Floor half of the housing of a water sampler under a drone, in spray; 500 a year. Datum: rope axis, x aft, z above the docked bucket's base.

The cover meets it at z 204, rising to 209 between x 36 and 72. Its M2.5 screws: x −44, 35, 83, 158; y ±34.5, ±34.5, ±21, ±17; z 189, 199, 207, 207. A dripping winch comes down with the cover (overall x −63 to 49, y ±36, z 148 up), but its underside climbs from z 157 at x 33.5 to z 176.5 at x 48.5, and it stays 3.7 mm off the axes of the four front screws. A 30 mm docking cone passes at x 0.

Main board on z 198.8, screws at (80, 0), (111, ±13), (149, ±13). Camera x 96, head 14 mm, front z 174.5; radar lens x 133, 20 mm, front z 177.5; O-rings 1.5 mm thick; board seats y ±16, z 193.

Side −y: USB-C x 98.5 and 117.5, z 203.8; XT30 x 137, z 203. Lamps: nose corners; tail, 30 × 7 mm, z 199.5.

The winch hangs from its own rail, so this shell carries only boards and lamps and can be thin. It is moulded in ABS with 2 mm walls, 3 mm at the nose, where the groove round the sunk panel leaves 1.5 mm. It is deep under the winch and rises to a shallow tail under the electronics.

Bosses, pods and vents all draw along z, with draft. The lamp windows, sockets and tail opening face sideways and need slides. The cover's screws get melted-in inserts in bosses 6.6 mm across at the top. Each boss is cored below its insert, so that it doesn't sink.

Camera and radar look out of two pods. Their O-rings sit in straight bores of 16.4 and 22.4 mm. That leaves a 1.2 mm gap for a 1.5 mm ring, 20% of squeeze, and puts no sealing force on the boards.

Round the 31 mm outlet the floor falls as a funnel, so drips leave with the rope. Six slots, 2.4 mm wide, ventilate the sloping waist.

CAD program (build123d, mm):

```python
"""Lower shell."""

import functools
import math
from build123d import *

WALL = 2
NOSE_X, TAIL_X = -79, 170
TOP_Z, BELLY_Z, TAIL_UNDER_Z = 215, 145.5, 186.5
SEAM_Z, TAIL_SEAM_Z = 204, 209  # the joint of shell and cover climbs to the tail
SEAM_CLIMB = (36, 72)
HALF, NOSE_HALF = 42, 32  # half widths at the seam
CREASE_X = -57.5
NOSE_RAKE = math.tan(math.radians(17.5))
SIDE_LEAN = math.tan(math.radians(3.5))
DRAFT = math.tan(math.radians(1))
NOSE_ROW = (NOSE_X, NOSE_HALF, 152, 7, 7, 26)
BODY_ROW = (CREASE_X, HALF, BELLY_Z, 9, 9, 35)
WAIST_ROWS = [
    (27, HALF, BELLY_Z, 9, 9, 35),
    (34.5, 41.9, 152.5, 9, 11, 35),
    (42, 41.2, 161, 9, 13, 34.7),
    (49.5, 39.4, 171, 8.5, 13, 33.5),
    (57, 36.2, 180.5, 7.5, 10, 31),
    (64.5, 32.3, 185.4, 6, 7, 28),
    (72, 29, 186.4, 5, 5.3, 25),
    (79.5, 27.3, TAIL_UNDER_Z, 5, 5, 23.3),
    (87, 27, TAIL_UNDER_Z, 5, 5, 23),
]
TAIL_ROW = (155, 27, TAIL_UNDER_Z, 5, 5, 23)
END_ROW = (TAIL_X, 21, 191, 4, 4, 17.5)
NOSE_WALL = 3.2
NOSE_PANEL = [(51, 40, 5), (43, 27, 3.5), (35, 15, 2.5)]  # rim, floor and raised middle: width, height, corner
NOSE_PANEL_Z, NOSE_PANEL_DEPTH = 179, 1.6
SIDE_PANEL_FOOT = [(-41, 196), (-33.5, 165.5), (17.5, 165.5), (25, 196)]
SIDE_PANEL_FACE = [(-33, 195), (-27, 171.5), (12, 171.5), (18, 195)]
OUTLET_D, DOCK_RING_D, DOCK_LOBE, RELIEF, RELIEF_ROUND = 31, 40, (33, 7), 1.5, 0.8
FUNNEL_DEPTH = 1.7  # inside the dock ring: what drips from the winch runs to the outlet
VENT_X, VENT_W, VENT_PITCH, VENTS = (44.5, 56), 2.4, 5.4, 6
GRILLE, GRILLE_FOOT, GRILLE_SLOPE = (22, 35), (46.8, 165.2), 55.5  # the raised ribs beside the vents: length and width, x and z of their lower edge
CAMERA_X, CAMERA_POD, CAMERA_POD_Z = 96, (27, 20.5), 174.5
RADAR_X, RADAR_POD_D, RADAR_POD_Z = 133, 29, 177.5
POD_PAD = (114.5, 71, 34)  # middle, length, width
POD_LIP, POD_ROUND, NOSE_ROUND = 1.5, 1.5, 1.2
CAMERA_HOLE, RADAR_HOLE = 14.3, 19
POD_SEAT_H, CAMERA_SEAT, RADAR_SEAT = 2, 16.4, 22.4  # straight bores squeeze the O-rings 14 x 1.5 and 20 x 1.5 sideways by 20%
USB_X, USB_Z, XT30_X, XT30_Z, SOCKET_BEVEL = (98.5, 117.5), 203.8, 137, 203, 0.6
TAIL_LAMP = (30, 7)
TAIL_LAMP_Z = 199.5
COVER_SCREWS = [(-44, 34.5, 189), (35, 34.5, 199), (83, 21, 207), (158, 17, 207)]  # x, half spacing, height of the seat
BOSS_D = 6.6
INSERT_D = 3.5
INSERT_L = 4
LAMP_OUTLINE = [(1, 0), (17, 0), (17, 15.5), (1, 20.5)]  # on the nose's corner facet, from its front edge
LAMP_Z = 168
LAMP_BEVEL = math.tan(math.radians(30))
LEAD_IN = 0.3
PCB_T = 1.6
XT30_BODY = (10.2, 5.2, 9)
MAIN_BOARD_Z = XT30_Z - XT30_BODY[1] / 2 - PCB_T
MAIN_BOARD_SCREWS = [(80, 0), (111, -13), (111, 13), (149, -13), (149, 13)]
SENSOR_Z = 193
SENSOR_SCREW_Y = 16
PILOT_D, POST_D = 1.7, 4.4  # for 2.2 mm tapping screws


def pairs(*places):
    """Each (x, y, ...) and its twin on the other side."""
    return [(x, side * y, *rest) for x, y, *rest in places for side in (-1, 1)]


def half_width(half, z):
    return half + (z - SEAM_Z) * SIDE_LEAN


def outline_across(x, rake, right_side):
    """A closed, symmetric outline across x from the runs of its right side: (y, z) pairs are lines, triples round corners."""
    runs = [*right_side, *([(-y, z) for y, z in run[::-1]] for run in right_side[::-1])]
    runs = [[Vector(x - (z - SEAM_Z) * rake, y, z) for y, z in run] for run in runs]
    edges = []
    for run, following in zip(runs, runs[1:] + runs[:1]):
        edges.append(Edge.make_line(*run) if len(run) == 2 else Edge.make_bezier(*run, weights=[1, math.sqrt(0.5), 1]))
        if (run[-1] - following[0]).length > 1e-6:
            edges.append(Edge.make_line(run[-1], following[0]))
    return Wire(edges)


def shell_outline(row, rake, side, floor):
    x, half, under, wide, high, _ = row
    half, under, wide, high = half - side, under + floor, wide - side * 0.9, high - floor * 0.9
    corner = [(half_width(half, under) - wide, under), (half_width(half, under), under), (half_width(half, under + high), under + high)]
    return outline_across(x, rake, [corner, [corner[-1], (half_width(half, TOP_Z), TOP_Z)]])


def waist_slopes(column):
    """How much thicker than the wall each waist row is drawn, since it cuts a slope."""
    inner = [math.hypot(1, (b[column] - a[column]) / (b[0] - a[0])) for a, b in zip(WAIST_ROWS, WAIST_ROWS[2:])]
    return [1.15 if column == 2 else 1, *inner, 1]


def skinned(nose, waist, tail):
    """One solid: flat facets to the nose and the tail's end, one flowing skin through the waist."""
    runs = [Solid.make_loft([*nose, waist[0]], ruled=True), Solid.make_loft(waist), Solid.make_loft([waist[-1], *tail], ruled=True)]
    faces = [sorted(run.faces(), key=lambda face: face.center().X) for run in runs]
    return Solid(Shell(faces[0][:-1] + faces[1][1:-1] + faces[2][1:])).fix()


@functools.cache
def shell_form(wall=0):
    """The lower shell's outside, or with a wall the room in it; both run on above the seam."""
    front = wall * NOSE_WALL / WALL
    nose_row = (NOSE_X + front, NOSE_HALF + front * 0.46, NOSE_ROW[2] - front * 0.3, *NOSE_ROW[3:])
    nose = [shell_outline(nose_row, NOSE_RAKE, wall * 1.1, wall * 1.05), shell_outline((CREASE_X + wall * 0.25, *BODY_ROW[1:]), NOSE_RAKE, wall, wall)]
    waist = [shell_outline(row, 0, wall * a, wall * b) for row, a, b in zip(WAIST_ROWS, waist_slopes(1), waist_slopes(2))]
    end_row = (TAIL_X - wall, END_ROW[1] + wall * 0.4, END_ROW[2] - wall * 0.3, *END_ROW[3:])
    return skinned(nose, waist, [shell_outline(TAIL_ROW, 0, wall, wall), shell_outline(end_row, -2 * DRAFT, wall * 1.08, wall)])


def beyond_seam(side):
    """All that lies above (1) or below (-1) the seam."""
    far = SEAM_Z + side * 120
    with BuildPart() as space:
        with BuildSketch(Plane.XZ):
            Polygon((-200, SEAM_Z), (SEAM_CLIMB[0], SEAM_Z), (SEAM_CLIMB[1], TAIL_SEAM_Z), (300, TAIL_SEAM_Z), (300, far), (-200, far), align=None)
        extrude(amount=150, both=True)
    return space.part


def lofted(*steps):
    """A straight-sided solid through (plane, sketch) steps."""
    return Solid.make_loft([(plane * sketch).face().outer_wire() for plane, sketch in steps], ruled=True)


def level(z, x=0, y=0):
    return Plane((x, y, z))


def rounded_box(width, height, radius):
    with BuildSketch() as outline:
        RectangleRounded(width, height, radius)
    return outline.sketch


def rounded_polygon(points, radius, inset=0):
    with BuildSketch() as outline:
        Polygon(*points, align=None)
        if inset:
            offset(amount=-inset, kind=Kind.INTERSECTION)
        fillet(outline.vertices(), radius)
    return outline.sketch


def tapered(x, y, z0, z1, d0, d1):
    """An upright round boss or core, d0 across at z0 and d1 at z1."""
    if z0 > z1:
        z0, z1, d0, d1 = z1, z0, d1, d0
    return Solid.make_cylinder(d0 / 2, z1 - z0, level(z0, x, y)) if d0 == d1 else Solid.make_cone(d0 / 2, d1 / 2, z1 - z0, level(z0, x, y))


def round_end(solid, radius, axis=Axis.Z):
    """Rounds the rim of a solid's first face along an axis."""
    return solid.fillet(radius, solid.faces().sort_by(axis)[0].edges())


def nose_plane(depth=0):
    return Plane((NOSE_X + (SEAM_Z - NOSE_PANEL_Z) * NOSE_RAKE, 0, NOSE_PANEL_Z), x_dir=(0, -1, 0), z_dir=(-1, 0, -NOSE_RAKE)).offset(-depth)


def lamp_plane():
    """The nose's corner facet on the socket side: x runs aft, y up its front edge, z outward."""
    corner = Vector(NOSE_X + (SEAM_Z - LAMP_Z) * NOSE_RAKE, -half_width(NOSE_HALF, LAMP_Z), LAMP_Z)
    up = Vector(-NOSE_RAKE, -SIDE_LEAN, 1)
    out = Vector(CREASE_X - NOSE_X, NOSE_HALF - HALF, 0).cross(up)
    return Plane(corner, x_dir=up.cross(out), z_dir=out)


def socket_plane(x, z, y):
    return Plane((x, y, z), x_dir=(1, 0, 0), z_dir=(0, -1, 0))


@functools.cache
def shell_outside():
    """The lower shell as a solid block, with all that stands out of it."""
    with BuildPart() as block:
        add(round_end(shell_form(), NOSE_ROUND, Axis.X))
        face_y = half_width(HALF, SIDE_PANEL_FACE[0][1]) - 0.08
        lean = Plane((0, -face_y, SIDE_PANEL_FACE[0][1]), x_dir=(1, 0, 0), z_dir=(0, -1, -DRAFT * 0.6))
        foot, face = ([(x, z - SIDE_PANEL_FACE[0][1]) for x, z in points] for points in (SIDE_PANEL_FOOT, SIDE_PANEL_FACE))
        panel = lofted((lean.offset(-1.8), rounded_polygon(foot, 5)), (lean, rounded_polygon(face, 3)))
        add([panel, panel.mirror(Plane.XZ)])
        add(round_end(tapered(0, 0, BELLY_Z - RELIEF, BELLY_Z + 0.5, DOCK_RING_D - 1, DOCK_RING_D + 0.3), RELIEF_ROUND))
        reach, width = DOCK_LOBE
        lobe = lofted(*((level(z, (reach + 12) / 2), rounded_box(reach - 12 - less, width - less, 2.4)) for z, less in ((BELLY_Z - RELIEF + 0.2, 1), (BELLY_Z + 0.5, 0))))
        add([round_end(lobe, RELIEF_ROUND).rotate(Axis.Z, 45 + 90 * k) for k in range(4)])
        slope = Plane((GRILLE_FOOT[0], 0, GRILLE_FOOT[1]), x_dir=Vector(1, 0, 0).rotate(Axis.Y, -GRILLE_SLOPE), z_dir=Vector(0, 0, -1).rotate(Axis.Y, -GRILLE_SLOPE))
        add(lofted(*((slope.offset(-depth), Pos(GRILLE[0] / 2, 0) * rounded_box(GRILLE[0] + depth / 2, GRILLE[1] + depth / 2, 0.6)) for depth in (WALL, 0))))
        middle, length, width = POD_PAD
        add(lofted(*((level(z, middle), rounded_box(length - less, width - less, 6)) for z, less in ((TAIL_UNDER_Z - 1, 1.5), (TAIL_UNDER_Z + 0.5, 0)))))
        add([round_end(pod(0), POD_ROUND) for pod in (camera_pod, radar_pod)])
    return block.part


def camera_pod(wall):
    root, tip = (size - 2 * wall for size in CAMERA_POD)
    floor, top = CAMERA_POD_Z + (POD_LIP + POD_SEAT_H) * bool(wall), TAIL_UNDER_Z + (3 if wall else 0)
    grow = (root - tip) / (TAIL_UNDER_Z - CAMERA_POD_Z)
    return lofted(*((level(z, CAMERA_X), rounded_box(size := tip + grow * (z - CAMERA_POD_Z), size, 6.5 - wall)) for z in (floor, top)))


def radar_pod(wall):
    floor = RADAR_POD_Z + (POD_LIP + POD_SEAT_H) * bool(wall)
    return tapered(RADAR_X, 0, floor, TAIL_UNDER_Z + (3 if wall else 0), RADAR_POD_D - 0.5 - 2 * wall, RADAR_POD_D - 2 * wall)


def shell_floor_z(x):
    """How far down the cover's bosses are cored."""
    return 153 if x < 0 else 162 if x < 40 else TAIL_UNDER_Z + WALL + 0.5


def shell_bosses():
    """Posts for the cover's inserts, the boards and the radar's horn, each with its cored hole."""
    posts, cores = [], []
    for x, y, seat in pairs(*COVER_SCREWS):
        root = shell_floor_z(x)
        posts.append(tapered(x, y, BELLY_Z, seat, BOSS_D + (seat - BELLY_Z) * DRAFT * 1.1, BOSS_D))
        web = [(level(z, x, y + math.copysign(5, y)), rounded_box(1.6 + (seat - z) * DRAFT * 1.1, 6, 0.2)) for z in (BELLY_Z, seat - 0.5)]
        posts.append(lofted(*web))
        cores += [tapered(x, y, seat - INSERT_L - 1, seat + 1, INSERT_D, INSERT_D), tapered(x, y, root, seat - INSERT_L - 1, INSERT_D - 0.1 - (seat - root) * DRAFT, INSERT_D - 0.1)]
    small = [*((x, y, MAIN_BOARD_Z) for x, y in MAIN_BOARD_SCREWS), *pairs((CAMERA_X, SENSOR_SCREW_Y, SENSOR_Z), (RADAR_X, SENSOR_SCREW_Y, SENSOR_Z))]
    for x, y, seat in small:
        posts.append(tapered(x, y, TAIL_UNDER_Z, seat, POST_D + (seat - TAIL_UNDER_Z) * DRAFT * 1.2, POST_D))
        cores.append(tapered(x, y, max(seat - 9, TAIL_UNDER_Z + 0.8), seat + 1, PILOT_D - 0.15, PILOT_D + 0.05))
    return posts, cores


@functools.cache
def shell_room():
    """What the core of the mould fills."""
    posts, cores = shell_bosses()
    with BuildPart() as room:
        add(shell_form(WALL))
        add(posts, mode=Mode.SUBTRACT)
        add([camera_pod(WALL), radar_pod(WALL), *cores])
        for x, z, d in ((CAMERA_X, CAMERA_POD_Z, CAMERA_SEAT), (RADAR_X, RADAR_POD_Z, RADAR_SEAT)):
            add(bore((x, 0, z + POD_LIP + POD_SEAT_H), (0, 0, -1), d, POD_SEAT_H, LEAD_IN))
        add(tapered(0, 0, BELLY_Z + WALL - FUNNEL_DEPTH, BELLY_Z + WALL + 0.5, OUTLET_D - 0.5, DOCK_RING_D + 2))
    return room.part


def shell_openings():
    """Holes that open downward: rope outlet, vents, and the eyes of the two pods."""
    holes = [
        tapered(0, 0, BELLY_Z - 3, BELLY_Z + WALL + 0.5, OUTLET_D + 0.6, OUTLET_D),
        tapered(CAMERA_X, 0, CAMERA_POD_Z - 1, CAMERA_POD_Z + POD_LIP + 0.5, CAMERA_HOLE, CAMERA_HOLE),
        tapered(RADAR_X, 0, RADAR_POD_Z - 1, RADAR_POD_Z + POD_LIP + 0.5, RADAR_HOLE, RADAR_HOLE),
    ]
    for k in range(VENTS):
        x, y = sum(VENT_X) / 2, (k - (VENTS - 1) / 2) * VENT_PITCH
        holes.append(lofted(*((level(z, x, y), rounded_box(VENT_X[1] - VENT_X[0] + more, VENT_W + more, 0.9)) for z, more in ((160, 0.5), (186, -0.3)))))
    return holes


def nose_panel():
    rim, floor, middle = (rounded_box(*size) for size in NOSE_PANEL)
    recess = lofted((nose_plane(-1), rim), (nose_plane(-0.05), rim), (nose_plane(NOSE_PANEL_DEPTH), floor))
    return recess.cut(lofted((nose_plane(NOSE_PANEL_DEPTH + 0.1), rounded_box(NOSE_PANEL[1][0] - 1, NOSE_PANEL[1][1] - 1, 3)), (nose_plane(0.3), middle)))


def lamp_section(depth, play=0):
    """The bevelled seat of a nose lens, at a depth under the facet."""
    inset = depth * LAMP_BEVEL + play
    return rounded_polygon(LAMP_OUTLINE, 2.5 - inset, inset)


def shell_windows():
    """Windows that open sideways, by the axis along which each is drawn."""
    lamp = lofted(*((lamp_plane().offset(-depth), lamp_section(depth)) for depth in (3, -0.5)))
    mouths = [*((x, USB_Z, (9.6, 3.9, 1.7)) for x in USB_X), (XT30_X, XT30_Z, (10.8, 5.8, 0.8))]
    side, bevel = -TAIL_ROW[1], SOCKET_BEVEL + 0.3
    steps = [(side + 3, 0), (side + SOCKET_BEVEL, 0), (side + SOCKET_BEVEL - bevel, bevel), (side - 3, bevel)]
    sockets = [lofted(*((socket_plane(x, z, y), rounded_box(w + 2 * more, h + 2 * more, r + more)) for y, more in steps)) for x, z, (w, h, r) in mouths]
    tail = lofted(*((Plane((TAIL_X + x, 0, TAIL_LAMP_Z), x_dir=(0, 1, 0), z_dir=(1, 0, 0)), rounded_box(*TAIL_LAMP, 2.5)) for x in (-3, 3)))
    return [("-Y", [lamp]), ("+Y", [lamp.mirror(Plane.XZ)]), ("-Y", sockets), ("+X", [tail])]


def bore(at, along, d, depth, lead_in=0):
    """A hole to subtract, from its mouth inward."""
    mouth = Plane(at, z_dir=along)
    hole = Solid.make_cylinder(d / 2, depth, mouth)
    return hole.fuse(Solid.make_cone(d / 2 + lead_in, d / 2, lead_in, mouth)) if lead_in else hole


with BuildPart() as shell:
    add(shell_outside())
    add(beyond_seam(1), mode=Mode.SUBTRACT)
    add(shell_room(), mode=Mode.SUBTRACT)
    add(shell_openings(), mode=Mode.SUBTRACT)
    add([nose_panel(), *(cut for _, cuts in shell_windows() for cut in cuts)], mode=Mode.SUBTRACT)

result = shell.part
```
